A prosthetic forearm has a hatch through which the battery is changed and its plugs are reached. This part closes it and should look like part of the arm.

Coordinates: X from the wrist collar's face toward the elbow, Y outward through the hatch.

- Recess in the shell: 90 × 43 mm at y = 25, its sides opening outward by 1.2° each, corner radius 8 mm, centred on x = 81, z = 0; its ledge lies 1.55 mm under the outside.
- Opening within the ledge: 72 × 38 mm.
- The shell's outside is a smooth, roughly elliptical cone. Its half-width grows from about 27 mm at x = 36 to 37 mm at x = 126.
- Two M3 inserts at x = 40.5 and 121.5, z = 0, each about 4.3 mm under the outside, in round pockets of 8.4 mm.
- Screw heads: countersunk, 6 mm, not to stand proud.
- Handling, sleeves and splashes; opened now and then with a screwdriver. We need 400 yearly.

The outside has to continue a doubly curved shell, so I cut the lid from the same surface and give it an even 1.4 mm wall. That sits in the 1.55 mm recess without standing proud. Sintered PA12 makes the curve without a tool, and lacquer matches it to the arm.

The outline is 89.4 × 42.4 mm at y = 25 and opens outward like the recess, which leaves 0.3 mm all round for lacquer and the spread of a sintered part.

A 1.4 mm wall is too thin for a 6 mm countersunk head. At each screw a 7.6 mm post therefore runs down to the insert. The head sinks into the post, and the clamping force goes straight into the insert instead of bending the lid. The holes are 3.4 mm. The posts have 0.4 mm of play a side in the shell's pockets and the outline has 0.3 mm in its recess, so neither places the lid: the countersunk heads centre it on the inserts.

The lid's shape alone doesn't keep splashes out. Closed dry, it lets water creep through the 0.3 mm joint, then through the 0.15 mm over the ledge or round the posts, to the battery and its plugs. I therefore seal it with silicone grease at every closing: a 1 mm bead along the ledge and round the root of each post, and a smear under the screw heads. The bead's section is 0.79 mm². Pressed down to 0.15 mm it spreads 5.2 mm wide, and the lid's long sides overlap the ledge by only 2.2 mm, so the rest is squeezed out at both edges, up into the joint and inward into the hatch. In the 0.4 mm round the posts it reaches 2 mm deep. The old grease is wiped off first, and afterwards what oozes out, to spare the sleeves. A tube of grease goes with the arm, because the seal is only as good as the last greasing.

The part in build123d (millimetres):

```python
"""Battery lid."""

from functools import cache
from math import cos, hypot, pi, radians, sin, sqrt, tan
from build123d import *

DRAFT_ANGLE = 0.6
DRAFT = tan(radians(DRAFT_ANGLE))
FOREARM = [
    (19, -24.5, 24.5, -24.5, 24.5, 2, 2), (32, -26.5, 26.5, -25.5, 27.5, 2, 2), (62, -29, 29, -28.5, 30.5, 2, 2),
    (84, -31.5, 31.5, -31.5, 32.5, 2, 2), (104, -34.5, 34.5, -35.5, 35.5, 2, 2), (124, -37, 37, -38.5, 37.5, 2, 2),
    (145, -38.5, 38.5, -41, 38.5, 2, 2), (185, -40, 40, -42.5, 39, 2.1, 2.1), (214, -40.5, 40.5, -44, 39.5, 2.3, 2.2),
    (242, -41, 41, -46, 46, 2.6, 2.3), (278, -42, 42, -51, 62, 2.6, 2.3)]
LID_X, LID, LID_WALL, LID_SCREWS = 81, (90, 43), 1.4, 81  # battery lid on the far side
LID_SEAT = 4  # from the tops of the screw heads, 0.3 under the skin, down to the ends of the lid's posts
X, Y, Z = Vector(1, 0, 0), Vector(0, 1, 0), Vector(0, 0, 1)
CUT, KEEP = Mode.SUBTRACT, Mode.INTERSECT
SIDES = (-1, 1)


def section(x, y0, y1, z0, z1, above, below):
    halves = []
    for way, power in ((1, above), (-1, below)):
        points = []
        for k in range(13):
            c, s = cos(k * pi / 12), sin(k * pi / 12)
            r = way * (abs(c) ** power + abs(s) ** power) ** (-1 / power)
            points.append(Vector(x, (y0 + y1 + (y1 - y0) * r * c) / 2, (z0 + z1 + (z1 - z0) * r * s) / 2))
        rise = Z * (way * (z1 - z0) * pi / 24)
        halves.append(Edge.make_spline(points, [rise, -rise], parameters=list(range(13)), scale=False))
    return Wire(halves)


def round_end(row, depth, edge):
    """Rows that close a skin over depth beyond row: round in the side view, with that edge radius in plan (None: a dome)."""
    x, y0, y1, z0, z1, *full = row
    edge = (y1 - y0) / 2 if edge is None else edge
    rises = [cos(radians(a)) for a in (12, 24, 36, 48, 60, 72, 83)]
    return [(x + depth * sqrt(1 - f * f), y0 + edge * (1 - f), y1 - edge * (1 - f), z0 + (z1 - z0) * (1 - f) / 2, z1 - (z1 - z0) * (1 - f) / 2, *full) for f in rises]


def evenly(rows, count):
    """Rows at even steps, on curves through the given ones that never overshoot them."""
    steps = [hypot(b[0] - a[0], max(abs(v - u) for u, v in zip(a[1:5], b[1:5]))) for a, b in zip(rows, rows[1:])]
    rates = [[(v - u) / h for u, v in zip(a, b)] for a, b, h in zip(rows, rows[1:], steps)]
    slopes = [rates[0], *([2 * p * q / (p + q) if p * q > 0 else 0 for p, q in zip(a, b)] for a, b in zip(rates, rates[1:])), rates[-1]]
    out = []
    for i in range(count):
        s, k = i * sum(steps) / (count - 1), 0
        while k < len(steps) - 1 and s > steps[k]:
            s, k = s - steps[k], k + 1
        t, h = s / steps[k], steps[k]
        out.append([(1 + 2 * t) * (1 - t) ** 2 * a + t * (1 - t) ** 2 * h * p + t * t * (3 - 2 * t) * b + t * t * (t - 1) * h * q
                    for a, b, p, q in zip(rows[k], rows[k + 1], slopes[k], slopes[k + 1])])
    return out


def inset(rows, wall):
    """The rows of the room inside a wall."""
    out = []
    for k, row in enumerate(rows):
        a, b = rows[max(k - 1, 0)], rows[min(k + 1, len(rows) - 1)]
        out.append((row[0], *(row[i] - (-1) ** i * wall * hypot(1, (b[i] - a[i]) / (b[0] - a[0])) for i in range(1, 5)), *row[5:]))
    return out


def skin(rows, wall=0, start=None, end=None, count=28):
    """A smooth solid along X; start and end are (depth, edge radius) of round ends. With a wall: the room inside it."""
    rows = inset(rows, wall)
    front = round_end(rows[0], wall - start[0], start[1])[::-1] if start else []
    rear = round_end(rows[-1], end[0] - wall, end[1]) if end else []
    return Solid.make_loft([section(*row) for row in evenly(front + rows + rear, count)])


@cache
def forearm_skin(wall=0):
    return skin(FOREARM, wall, count=24)


def on_skin(solid, x, z, way):
    """The tangent plane where a skin's near (-1) or far (1) side passes x, z."""
    point, normal = max(solid.faces().sort_by(SortBy.AREA)[-1].find_intersection_points(Axis((x, 0, z), Y))
                        + solid.faces().sort_by(SortBy.AREA)[-2].find_intersection_points(Axis((x, 0, z), Y)), key=lambda hit: hit[0].Y * way)
    normal = normal if normal.Y * way > 0 else -normal
    return Plane(point, x_dir=X - normal * normal.X, z_dir=normal)


@cache
def lid_screw_points():
    return [on_skin(forearm_skin(), LID_X + s * LID_SCREWS / 2, 0, 1).origin - Y * 0.3 for s in SIDES]


def side(y=0):
    """The side view at y: its x and y are X and Z, and it extrudes toward -Y."""
    return Plane.XZ.offset(-y)


def rod(point, way, d, length, mode=Mode.ADD):
    with Locations(Plane(Vector(point), z_dir=way)):
        Cylinder(d / 2, length, align=(Align.CENTER, Align.CENTER, Align.MIN), mode=mode)


def countersink(point, way, d):
    with Locations(Plane(Vector(point), z_dir=way)):
        Cone(d / 2, 0, d / 2, align=(Align.CENTER, Align.CENTER, Align.MIN), mode=CUT)


def lid_prism(length, height, radius):
    """The outline has these sizes at y = 25, and opens toward the far side."""
    with BuildPart() as prism:
        for y in (5, 50):
            with BuildSketch(side(y)):
                with Locations((LID_X, 0)):
                    grown = 2 * DRAFT * (y - 25)
                    RectangleRounded(length + 2 * grown, height + 2 * grown, radius + grown)
        loft(ruled=True)
    return prism.part


with BuildPart() as lid:  # silicone grease fills the gaps round it at every closing
    add(forearm_skin())
    add(lid_prism(LID[0] - 0.6, LID[1] - 0.6, 7.7), mode=KEEP)
    add(forearm_skin(LID_WALL), mode=CUT)
    for point in lid_screw_points():
        rod(point - Y * 0.7, -Y, 7.6, LID_SEAT - 0.7)
        rod(point + Y, -Y, 3.4, 8, CUT)
        countersink(point + Y, -Y, 8)

result = lid.part
```
